A heat sink at 375 V stands close to the earthed steel cover of a power supply, with less than the 3.2 mm of air it needs. Design the insulation between them, carried by the cover. With x from the case's left side, y from its front and z from its bottom, the sink fills x 4.5 to 17, y 69 to 153 and z 8.6 to 37.2 mm. An output-side sink of the same section follows from y 177 to 207. The cover's underside is at z 40.2. Its left flange has its inner face at x 1.6 and ends at z 31, and the bend between them has an inside radius of 0.8. Below the flange is the case wall, at x 0.8. Threaded bushes 5.5 mm across stand on the cover's left side at y 40 and 215. The circuit board's edge is at x 3, its underside at z 5. Cooling air passes between the fins. One per unit, 50,000 units a year.

The sink is 3.0 mm from the roof and 2.9 mm from the flange, so both need a barrier, and it must be thin to leave the air its path. I take 0.4 mm flame-retardant polycarbonate film, stuck under the cover.

One piece covers both sides. The flat part runs from y 34 to 208 and across to x 71. Along its left edge a flap folds down, with an outside radius of 0.8 mm to lie in the cover's bend. The flap hangs to z 5, level with the board's underside, so it also screens the bare wall below the flange. It passes the board's edge with 1 mm to spare.

The flap starts at y 46 and ends at 208, between the two bushes, and needs no cut-outs. A steel-rule die cuts the blank, and the fold is made warm.

CAD program (CadQuery, mm):

```python
"""Upper liner."""

import cadquery as cq

W, H = 74, 41
T, R = 0.8, 0.8  # sheet and inside bend radius
CORNER = 1
ROOF = H - T
STANDOFF_H = 5
LINER_T = 0.4
LINER_X = 3
LINER_Y0 = 34
LINER_Y1 = 208
FLAP_Y0 = 46  # the upper liner folds down between the heat sinks and the wall

sheet = (
    cq.Workplane("XY", origin=(LINER_X, LINER_Y0, ROOF - LINER_T))
    .box(W - 2 * LINER_X, LINER_Y1 - LINER_Y0, LINER_T, centered=False)
    .edges("|Z")
    .edges("<Y or >X")
    .fillet(CORNER)
)

# the flap, its bend and the strip that joins them to the sheet
flap = (
    cq.Workplane("XZ", origin=(0, LINER_Y1, 0))
    .moveTo(2 * T, STANDOFF_H)
    .lineTo(2 * T, ROOF - R)
    .tangentArcPoint((2 * T + R, ROOF), relative=False)
    .lineTo(LINER_X, ROOF)
    .lineTo(LINER_X, ROOF - LINER_T)
    .lineTo(2 * T + R, ROOF - LINER_T)
    .tangentArcPoint((2 * T + LINER_T, ROOF - R), relative=False)
    .lineTo(2 * T + LINER_T, STANDOFF_H)
    .close()
    .extrude(LINER_Y1 - FLAP_Y0)
    .faces("<Z")
    .edges("|X")
    .fillet(CORNER)
)

result = sheet.union(flap)
```
